Inside a robot's elbow, an idler bridges the distance between a motor's pinion and the wheel that it drives. The three axes lie in one line.

- Pinion: module 1.5, 42 teeth, 14 mm wide, 52.5 mm from the idler's axis.
- Wheel: module 1.5, 40 teeth, 12 mm wide, 51 mm away on the other side. Both have a 20° pressure angle, and their middles lie in one plane.
- The idler turns on a fixed post, 10 mm thick, between a 14 mm shoulder and a 14 mm washer. These stand 16 mm apart, and their middle lies in that plane.
- The teeth pass 229 N at peak, at up to 5,700 rpm.
- Fluid grease all round. Forty a year.

Both centre distances give the same count: 2 × 51 / 1.5 − 40 = 28 teeth, 45 mm over the tips.

Since the axes are in line, the two meshes' radial forces cancel and their tangential forces add, to 458 N on the post. Two ball bearings of 10 × 26 × 8 mm, side by side, fill the 16 mm exactly and stop the gear from tipping. The gear is therefore a plain ring, 16 mm wide like the pair, and overlaps the wider mate by 1 mm at each side.

Its bore is 25.99 mm, a light press on the bearings' outer rings. Between bore and tooth root 6.1 mm of metal remain, so the ring stays round under the teeth.

I turn and bore it from pre-hardened 42CrMo4 and finish-hob it. With no hardening afterwards, bore and teeth stay true to each other at this speed.

The part in CadQuery (millimetres):

```python
"""J4 idler, about its axis; z = 0 is an end face, and the mates' middle plane lies at z = 8."""

import math
import cadquery as cq

LEAD = 0.5  # lead-in chamfer of bores and shaft ends
TIGHT = 0.01  # on a shaft's diameter under a bearing, and off a bearing's seat: m5, N6
BACKLASH = 0.06  # of the module
BEARINGS = {"6000": (10, 26, 8)}

module, teeth, face = 1.5, 28, 2 * BEARINGS["6000"][2]
pitch_r = module * teeth / 2
tip_r = pitch_r + module
J4_IDLER_BORE = BEARINGS["6000"][1] - TIGHT


def flank(steps):
    """(radius, half the tooth's angle) up a 20 degree involute."""
    base, root = pitch_r * math.cos(math.radians(20)), pitch_r - 1.25 * module

    def involute(r):
        a = math.acos(min(base / r, 1))
        return math.tan(a) - a

    half = module * (math.pi / 2 - BACKLASH) / (2 * pitch_r) + involute(pitch_r)
    low = max(base, root)
    return [(r, half - involute(r)) for r in [root] * (root < low) + [low + (tip_r - low) * k / steps for k in range(steps + 1)]]


def hob():
    """The gaps of a spur gear that has a tooth on x."""
    side = [(r, math.pi / teeth - a) for r, a in flank(4)]
    left, right = [[(r * math.cos(a), s * r * math.sin(a)) for r, a in side] for s in (1, -1)]
    gap = (
        cq.Workplane("XY")
        .moveTo(*left[0])
        .lineTo(*left[1])
        .spline(left[2:], includeCurrent=True)
        .line(1, 0)
        .lineTo(right[-1][0] + 1, right[-1][1])
        .lineTo(*right[-1])
        .spline(right[-2:0:-1], includeCurrent=True)
        .lineTo(*right[0])
        .close()
        .extrude(face)
    )
    return cq.Workplane("XY").polarArray(0, 180 / teeth, 360, teeth).eachpoint(gap.val())


blank = (
    cq.Workplane("XY")
    .circle(tip_r)
    .circle(J4_IDLER_BORE / 2)
    .extrude(face)
    .edges("%CIRCLE")
    .chamfer(LEAD)
)

result = blank.cut(hob())
```
